- First gear of a small robot's wheel drive, running in grease indoors.
- Motor shaft: 2 mm, knurled. Measured from the motor's face, its boss ends at 1.7 mm and the shaft at 7.2.
- Gear case: its floor, 2 mm thick, lies on the motor's face, with a 6.5 mm hole for the boss.
- Mating gear: acetal, 48 teeth, module 0.5, 20 degrees, profile shift −0.3. Its axis is 16 mm away, and its teeth lie 3.0 to 6.5 mm from the motor's face.
- Duty: 5,000 rpm, 5 mN m steady and 13 mN m at peak, both ways.
- It should be quiet; customers stand next to the robot.
- 6,000 a year.

The distance settles the tooth count: 0.5 × (48 + z) / 2 = 16 gives 16 teeth, a 3:1 step. Sixteen is just below the 17 at which standard 20 degree teeth escape undercut. A shift of +0.3 thickens the roots and matches the mating gear's −0.3, so the centre distance stays as it is.

At peak the teeth carry 0.013 / 0.004 = 3.3 N. Over the 3.5 mm of shared width that is about 6 MPa at the root, so plastic will do. PA6 runs quietly on acetal, and moulding gives the teeth without cutting. The flanks are true 20 degree involutes, from the base circle of 3.76 mm radius to the tip, and run straight in from there to the root. A single arc for each flank would stray up to 0.014 mm from the involute, too much for quiet teeth that mesh 1,300 times a second. The mating gear's flanks are such arcs, up to 0.009 mm off; its designer is asked to make them true involutes too, before its mould is made.

The pinion is 4.5 mm wide, which overlaps the mating gear by 0.5 mm at each side and allows for assembly error. It is pressed on to 2.5 mm from the motor's face, where it clears the case's floor by 0.5 mm; any error must stay below that. Its bore is 1.95 mm, pressed onto the knurl, so no screw or flat is needed. About 2.5 mm of solid nylon remains between bore and tooth root.

The part in build123d (millimetres):

```python
"""Motor pinion. z = 0 is its end toward the motor, 2.5 mm from the motor's face."""

import math
from build123d import *

FINE = (0.5, 16, 48)
SHIFT, BACKLASH = 0.3, 0.1
PINION_W = 4.5
MOTOR_SHAFT = 2
UP = (Align.CENTER, Align.CENTER, Align.MIN)


def rods(places, z0, z1, d, mode=Mode.ADD, plane=Plane.XY):
    with Locations(*[plane.location * Pos(x, y, min(z0, z1)) for x, y in places]):
        Cylinder(d / 2, abs(z1 - z0), align=UP, mode=mode)


def holes(places, z0, z1, d, plane=Plane.XY):
    rods(places, z0, z1, d, Mode.SUBTRACT, plane)


def teeth(module, count, shift=0, turn=0):
    """A spur gear's outline: 20 degree involutes, radial below the base circle; a tooth lies on +x, or with turn = 0.5 a gap."""
    pitch, angle = module * count / 2, math.radians(20)
    base, tip, root = pitch * math.cos(angle), pitch + module * (1 + shift), pitch - module * (1.25 - shift)
    involute = lambda r: math.tan(a := math.acos(min(base / r, 1))) - a
    half = lambda r: (module * (math.pi / 2 + 2 * shift * math.tan(angle)) - BACKLASH / 2) / (2 * pitch) + involute(pitch) - involute(r)
    at = lambda r, a: Vector(r * math.cos(a), r * math.sin(a))
    step, edges = 2 * math.pi / count, []
    flank = [base + (tip - base) * (k / 8) ** 2 for k in range(9)]  # closest together at the base circle, where the involute bends most
    for k in range(count):
        a = (k + turn) * step
        edges += [Edge.make_line(at(root, a - half(root)), at(base, a - half(base))), Edge.make_spline([at(r, a - half(r)) for r in flank]),
                  Edge.make_line(at(tip, a - half(tip)), at(tip, a + half(tip))), Edge.make_spline([at(r, a + half(r)) for r in flank[::-1]]),
                  Edge.make_line(at(base, a + half(base)), at(root, a + half(root))), Edge.make_line(at(root, a + half(root)), at(root, a + step - half(root)))]
    face = Face(Wire(edges))
    return face if face.normal_at().Z > 0 else -face


with BuildPart() as pinion:
    extrude(teeth(*FINE[:2], SHIFT, 0.5), PINION_W)
    holes([(0, 0)], 0, PINION_W, MOTOR_SHAFT - 0.05)

result = pinion.part
```
